A sprung catch holds a switch's rack up in the closed position until the drive's crank releases it.

Datum: the catch's pivot, an 8 mm shoulder screw; x right, z up.

- The rack is 8 mm thick, with its edge at x = -10. A notch in it goes back to x = -15; the notch's roof, at z = 62, rises 1 in 7 toward the right.
- The rack presses down with 490 N, and 2.9 kN in a trip. The load must not push the catch out.
- The crank turns about (8, 125), in a plane from 0.4 to 10.4 mm in front of the rack. Its rim has 46 mm radius, its lobe 51. The catch follows it at 285° round the crank and must be clear of the rack on the lobe.
- A spring pulls with 8 N toward (44, 54), from a 4 mm pin.
- 200 a year.

The catch works in two planes: its nose in the rack's, its follower in the crank's. Casting the 10 mm follower stud in one with the 8 mm body avoids a pressed pin in a thin plate. At 200 a year investment casting suits that, in C45, which can be hardened.

The nose reaches x = -14 and bites 4 mm under the rack. In a trip it carries 2,900 / (4 x 8) = 91 MPa with a blow, so it is induction hardened.

Its top slopes 1 in 7, like the notch's roof. At the middle of the bite the load then passes about 3 mm to the side of the pivot that draws the nose in.

The lobe turns the catch by 6°. The nose, 60 mm above the pivot, moves back 6.3 mm and clears the rack by about 2 mm. A tail 26 mm long carries the spring's pin. The pivot hole is reamed, the pin hole drilled.

The part in OpenSCAD (millimetres):

```openscad
// Rack catch. Drawn in the rack's notch; the rack's 490 N draw it in. Its stud rides on the switch's crank.
// Drawn where it stands in the drive: the pivot, the brief's datum, is at x = 122, z = 100, and the front looks to -y.

$fn = 96;
eps = 0.01;

function polar(radius, angle, centre = [0, 0]) = centre + radius * [cos(angle), sin(angle)];

SHAFTS_X = 130;
SHAFTS_APART = 190;
RACK_MIDDLE = 130;
SWITCH_SHAFT = [SHAFTS_X, RACK_MIDDLE + SHAFTS_APART / 2];
TOGGLE_D = 92;
TOGGLE_Y = -15;
RACK_Y = [-9.6, -1.6];
PIN_D = 10;
CATCH_AT = [122, 100];
CATCH_NOSE = [108, 160];
CATCH_TAIL = 26;
CATCH_PIN = polar((TOGGLE_D + PIN_D) / 2, 285, SWITCH_SHAFT);

EYE_D = 18;
TAIL_W = 12;
CORNER_R = 0.5;
JOINT_R = 1.5;
PIN_ROOT_R = 0.6;


// Extrudes an XZ profile over a span of Y.
module push(span) {
    translate([0, span[1], 0])
        rotate([90, 0, 0])
            linear_extrude(span[1] - span[0])
                children();
}

module drill(d, span, spot) {
    push([span[0] - eps, span[1] + eps])
        translate(spot)
            circle(d = d);
}

module round_outer(r) {
    offset(r = r) offset(delta = -r) children();
}

module round_inner(r) {
    offset(r = -r) offset(delta = r) children();
}

module catch_outline() {
    x = CATCH_AT[0];
    z = CATCH_AT[1];
    nose = CATCH_NOSE[0];
    top = CATCH_NOSE[1];

    round_outer(CORNER_R)
        round_inner(CORNER_R)
            polygon([
                [x - 8, z],
                [x + 8, z],
                CATCH_PIN + [4, -3],
                CATCH_PIN + [-3, 4],
                [nose + 7, top + 1],
                [nose, top],
                [nose, top - 3],
                [x - 8, top - 18]
            ]);

    // Tail
    hull()
        for (dx = [0, CATCH_TAIL])
            translate([x + dx, z])
                circle(d = TAIL_W);

    // Eyes
    for (spot = [CATCH_AT, CATCH_PIN])
        translate(spot)
            circle(d = EYE_D);
}

module catch_profile() {
    catch_outline();

    // Fillets where the arm and the tail run into the eyes
    for (spot = [CATCH_AT, CATCH_PIN])
        round_inner(JOINT_R)
            intersection() {
                catch_outline();
                translate(spot)
                    circle(r = 20);
            }
}

// Stud with a filleted root, standing on the catch's face
module pin() {
    r = PIN_D / 2;
    length = RACK_Y[0] - (TOGGLE_Y - 3);

    translate([CATCH_PIN[0], RACK_Y[0], CATCH_PIN[1]])
        rotate([90, 0, 0])
            rotate_extrude()
                polygon(concat(
                    [[0, -1], [r + PIN_ROOT_R, -1]],
                    [for (a = [270 : -7.5 : 180])
                        polar(PIN_ROOT_R, a, [r + PIN_ROOT_R, PIN_ROOT_R])],
                    [[r, length], [0, length]]
                ));
}

module catch_body() {
    push(RACK_Y)
        catch_profile();
    pin();
}


difference() {
    catch_body();
    drill(8, RACK_Y, CATCH_AT);
    drill(4, RACK_Y, CATCH_AT + [CATCH_TAIL, 0]);
}
```
